Yearly need: 200. The arm carries one wheel of a pavement robot and swings 10 degrees up and 4 down. Measure from its pivot, with the arm level. The pivot pin is 16 mm, with two flanged plain bushes, 18 mm outside and 12 long, of which 1 mm is flange; 26.3 mm is free between the pin's collar and shim. The wheel's fixed axle, 17 mm across, lies 105 mm away at pivot height. It has a flat 7 mm below its centre, on which a steel clamp plate bears, drawn up by two M6 screws 30 mm apart. A spring seat, 38 mm across, stands over the axle, 22 mm above its centre, on an M5 screw that reaches 7 mm down. A fixed stop pin passes 32 mm above the pivot; it is 10 mm, but its free end springs to 10.8. An upright wall stands 17.5 mm behind the pivot. The worst knock is 1,150 N upward, 55 mm outboard of the arm's middle. Road spray and salt.

The wheel sits 55 mm to one side, so a knock twists the arm with 1,150 × 55 mm = 63 N m as well as lifting it. I mill it from 6061-T6 plate, 24 mm thick. With two 1 mm bush flanges that leaves 0.15 mm of play each side. The full thickness also spreads the bushes, which see about 6 × 63,000 / (16 × 24²) = 41 MPa in the knock; that wants a test.

The axle lies in an open round seat from below. The arm's foot stops 0.3 mm short of the axle's flat, so the clamp bears on the axle first. Its M6 threads are 16 mm deep.

The stop slot is 11.6 mm wide on a 32 mm radius, which passes the sprung end of the pin. The rear edge leans 10 degrees, so at full bump it stands upright, 16 mm behind the pivot and clear of the wall. A window 18 mm wide lightens the web. Edges are chamfered 0.3 mm, and the arm is anodised against salt.

The part in CadQuery (millimetres):

```python
"""Swing arm, laid on its side: the pivot is the origin, x runs to the axle, y is up and z runs along the pivot."""

import math
import cadquery as cq

SIDES = (1, -1)  # the two signs

PITCH = {3: 0.5, 4: 0.7, 5: 0.8, 6: 1, 8: 1.25, 12: 1.75, 20: 1.5, 22: 1.5}
LAP, BOND = 14, 0.1  # from the stop pin's centre to the arm's top, and foot beyond the clamp; play of the axle in its seat
AXLE_D = 17
AXLE_FLAT = 7
LEAD_IN = 0.5
EDGE_BREAK = 0.3
ARM_L = 105
ARM_T = 24
ARM_HUB_R = 16
ARM_TOP = 22
ARM_RANGE = (-4, 10)
ARM_WINDOW = ((34, 12), (64, 8), 18)  # centres, width
BUSH = (16, 18, 12, 24, 1)  # bore, outside, length, flange, its thickness
STOP_R = 32
STOP_D = 10
STOP_PLAY = 0.8
CLAMP_L = 48
CLAMP_PITCH = 30
CLAMP_GAP = 0.3
CLAMP_TAP = 16
ARM_FOOT = CLAMP_GAP - AXLE_FLAT
SEAT_TAP = 8.5


def tapped(part, m, depth, at, on):
    """Blind threads into a face, with the tap drill running on under them."""
    part = part.copyWorkplane(on).pushPoints(at).hole(m, depth)
    return part.copyWorkplane(on).pushPoints(at).hole(m - PITCH[m], depth + 3 * PITCH[m])


def arm_blank():
    """A swing arm from the side: the pivot is the origin, the axle lies on +x."""
    near, far, lean = ARM_L - CLAMP_L / 2, ARM_L + CLAMP_L / 2, math.radians(ARM_RANGE[1])
    back = [((y * math.sin(lean) - ARM_HUB_R) / math.cos(lean), y) for y in (STOP_R + LAP, -ARM_HUB_R)]  # upright at full bump
    blank = (
        cq.Workplane("XY")
        .polyline([*back, (ARM_HUB_R, -ARM_HUB_R), (near - LAP, ARM_FOOT), (far, ARM_FOOT), (far, ARM_TOP), (near, ARM_TOP),
                   (ARM_HUB_R, STOP_R + LAP)])
        .close()
        .extrude(ARM_T / 2, both=True)
        .edges("|Z and (not >X)").fillet(ARM_HUB_R)
        .edges("|Z and >X").fillet(2)
    )
    seat = (  # the axle's seat
        cq.Workplane("XY")
        .center(ARM_L, -ARM_HUB_R / 2)
        .slot2D(ARM_HUB_R + AXLE_D, AXLE_D + BOND, 90)
        .extrude(ARM_T, both=True)
    )
    return blank.cut(seat)


def stop_slot():
    """The slot whose ends meet the stop pin."""
    slack = math.degrees(STOP_PLAY / STOP_R)
    start, end = 90 - ARM_RANGE[1] + slack, 90 - ARM_RANGE[0] - slack
    middle = (start + end) / 2
    inner, outer = STOP_R - STOP_D / 2 - STOP_PLAY, STOP_R + STOP_D / 2 + STOP_PLAY

    def polar(r, angle):
        return r * math.cos(math.radians(angle)), r * math.sin(math.radians(angle))

    return (
        cq.Workplane("XY")
        .moveTo(*polar(outer, start))
        .threePointArc(polar(outer, middle), polar(outer, end))
        .tangentArcPoint(polar(inner, end), relative=False)
        .threePointArc(polar(inner, middle), polar(inner, start))
        .tangentArcPoint(polar(outer, start), relative=False)
        .close()
        .extrude(ARM_T, both=True)
    )


def window():
    """A slanted window between the pivot and the axle."""
    (ax, ay), (bx, by), width = ARM_WINDOW
    return (
        cq.Workplane("XY")
        .center((ax + bx) / 2, (ay + by) / 2)
        .slot2D(math.hypot(bx - ax, by - ay) + width, width, math.degrees(math.atan2(by - ay, bx - ax)))
        .extrude(ARM_T, both=True)
    )


arm = arm_blank().cut(stop_slot()).cut(window())
arm = arm.faces("|Z").edges().chamfer(EDGE_BREAK)
for side in (">Z", "<Z"):
    arm = arm.faces(side).workplane(origin=(0, 0, 0)).cskHole(BUSH[1], BUSH[1] + 2 * LEAD_IN, 90)

foot = cq.Workplane("XZ", origin=(0, ARM_FOOT, 0))
top = cq.Workplane(cq.Plane(origin=(0, ARM_TOP, 0), xDir=(1, 0, 0), normal=(0, 1, 0)))
arm = tapped(arm, 6, CLAMP_TAP, [(ARM_L + a * CLAMP_PITCH / 2, 0) for a in SIDES], foot)
arm = tapped(arm, 5, SEAT_TAP, [(ARM_L, 0)], top)

result = arm
```
